Four road wheels of a tracked robot, on two axles, rock on a bogie, and the bogie needs a pin to swing on.
- The pin passes through two frame plates, each 4.76 mm thick, with outer faces 74.0 mm apart and 20.2 mm holes.
- Between them the bogie turns on two bronze bushes of 20 mm bore, each 23 mm long. It has 0.5 mm of end play, most of which must remain after tightening.
- An M16 lock nut, 19.6 mm high, on a 3 mm washer of 17 mm bore holds it from outboard.
- On the inboard side a flange passes 29 mm above the pin's axis.
- Worst load: 4.9 kN, when one side of the laden robot lands on the bogie at 3 g.
- Swing is 15° each way, in mud and water.
- Make 80 a year.

The bushes set the diameter, and I turn the shank to 19.95 mm for a running fit. Even if the whole 4.9 kN acted at mid-span between plates 69 mm apart, bending would be about 108 MPa, so C45 has ample strength.

Tightening is the delicate point. The full shank ends 73.9 mm from the head, 0.1 mm inside the outer plate's face. The nut draws the plates in by that much, then the washer meets the shoulder and the bogie keeps most of its play.

A 13.2 mm relief lets the M16 thread start right under the nut, and the thread ends 25 mm beyond the plate, past washer and nut. The head is the bar's own hexagon, 28.6 mm across flats and 8 mm thick. Its corners reach 16.5 mm from the axis, well under the flange. Turning from hexagon bar saves milling the flats. Zinc plating protects it.

CAD program (build123d, mm):

```python
"""Pivot pin."""

from build123d import *

PLATE = 4.76
BEAM_IN = 64.5
BEAM_OUT = BEAM_IN / 2 + PLATE
PIN_D, PIN_AF, PIN_HEAD, PIN_THREAD = 20, 28.575, 8, 25


def outline(*points):
    """A polygon; a third number rounds that corner."""
    flat = [p[:2] for p in points]
    if sum(a[0] * b[1] - b[0] * a[1] for a, b in zip(flat, flat[1:] + flat[:1])) < 0:
        flat.reverse()
    with BuildSketch() as sketch:
        Polygon(*flat, align=None)
        for p in points:
            if len(p) > 2:
                fillet(sketch.vertices().sort_by_distance((*p[:2], 0))[0], p[2])
    return sketch.sketch


def turned(*profile):
    """A body of revolution about z, from its (radius, z) corners."""
    with BuildPart() as body:
        revolve(Plane.XZ * outline(*profile), Axis.Z)
    return body.part


PIN_SHANK = [(PIN_D / 2 - 0.025, 0), (PIN_D / 2 - 0.025, 0.6 - 2 * BEAM_OUT), (PIN_D / 2 - 0.525, 0.1 - 2 * BEAM_OUT), (6.6, 0.1 - 2 * BEAM_OUT), (6.6, -2 * BEAM_OUT - 2.9),
             (8, -2 * BEAM_OUT - 2.9), (8, 1.5 - 2 * BEAM_OUT - PIN_THREAD), (6.5, -2 * BEAM_OUT - PIN_THREAD)]  # M16 with its relief
af = PIN_AF
height = PIN_HEAD
shank = PIN_SHANK

with BuildPart() as pin:
    with BuildSketch():
        RegularPolygon(af / 2, 6, major_radius=False)
    extrude(amount=height)
    add(turned((0, 0), *shank, (0, shank[-1][1])))

result = pin.part
```
